Dirty water must not slip past the round pod of a pool robot where it stands in its chimney. The seal between them stays on the pod each time the owner lifts it out by hand. Heights are from the pool's floor. The pod's side has a radius of 45.55 mm at z = 28.8 and widens slightly upward; below that height it has a bead of 46.1 mm radius. The chimney's bore has a radius of 48.6 mm at z = 25, growing to 49.2 at z = 70, and above it the pod passes a filter hub of 49.8 mm radius. The pod hangs from the robot's top and can stand up to 0.85 mm off the chimney's middle: 0.49 is the top's play on the tray, and 0.36 that of the pod's mount in the top. Air from under the pod must escape on the -x side, where a groove 6 mm wide reaches the pod's edge. Sand and chlorine are present. Yearly need: 40,000.

The gap is about 3 mm, and the owner pushes the seal in by hand, so it should wipe rather than squeeze. A soft TPE moulding does this with a thin lip.

A sleeve, about 1.2 mm thick and 7.2 high, is moulded 0.3 mm smaller in radius than the pod. Stretched on, it grips, and the bead below keeps it from being pulled off. No glue is needed, and a worn band can be changed.

The lip slopes down and outward to z = 30, near the chimney's narrow end. Stretched, its edge stands at 49.7 mm radius, 1.0 over the bore. It needs that much because the pod can stand 0.85 mm off the middle: a lip only a third of a millimetre over the bore would then miss it by 0.5 mm on one side, and dirty water and sand would get by. This one still bears there by 0.2 mm.

So wide a lip must be long to stay soft. It leaves the sleeve 3 to 4.4 mm above its edge, and wipes with about a newton. Rooted 1 mm lower, it would drag more than twice as hard, and could push the band up the pod on the way in. It touches the bore all the way down. In the middle it clears the filter hub by 0.1 mm; off the middle it brushes the hub on its way, which does no harm.

A notch, 3 mm wide and 2.6 deep, in the lip on the -x side lets the air out. It reaches almost to the sleeve: less than 2 mm deep, it would shut when the pod stands 0.85 mm off toward -x, and hold the air. This one stays 0.7 mm open there, and 1.5 in the middle. It also lets a little water by, through about 4.5 mm² in the middle, which I accept.

CAD program (OpenSCAD, mm):

```openscad
// Pod band. Soft band behind the bead on the pod's foot, drawn free. Stretched on, its thin lip stands a millimetre over
// the chimney's bore, which it wipes with about a newton, and still meets it all round when the pod stands off the middle.

$fn = 360;

POD_R = 45.5;
BAND_Z = [28.8, 36];
AIR_NOTCH = [3, 2.6];  // width and depth: open even when the pod stands off toward it
CHIMNEY_R = 48.6;

BAND_STRETCH = 0.3;
BAND_LIP_Z = 30;

z0 = BAND_Z[0];
z1 = BAND_Z[1];
bore = POD_R + 0.05 - BAND_STRETCH;
tip = CHIMNEY_R + 1.1 - BAND_STRETCH;

// A box of the given size, centred in x and y, from z = 0 down, narrowing by the draft on its way.
module block_down(size, draft = 1) {
    inset = size[2] * tan(draft);
    mirror([0, 0, 1])
        linear_extrude(size[2], scale = [1 - 2 * inset / size[0], 1 - 2 * inset / size[1]])
            square([size[0], size[1]], center = true);
}

module air_notch() {
    x0 = -tip - 1;
    x1 = AIR_NOTCH[1] - tip;
    translate([(x0 + x1) / 2, 0, z1])
        block_down([x1 - x0, AIR_NOTCH[0], z1 - z0]);
}

difference() {
    rotate_extrude()
        polygon([
            [bore, z0],
            [bore + 1.2, z0],
            [bore + 1.25, BAND_LIP_Z + 3],
            [tip - 0.55, BAND_LIP_Z - 0.4],
            [tip, BAND_LIP_Z],
            [bore + 1.5, BAND_LIP_Z + 4.4],
            [bore + 1.4, z1],
            [bore + 0.13, z1]
        ]);
    air_notch();
}
```
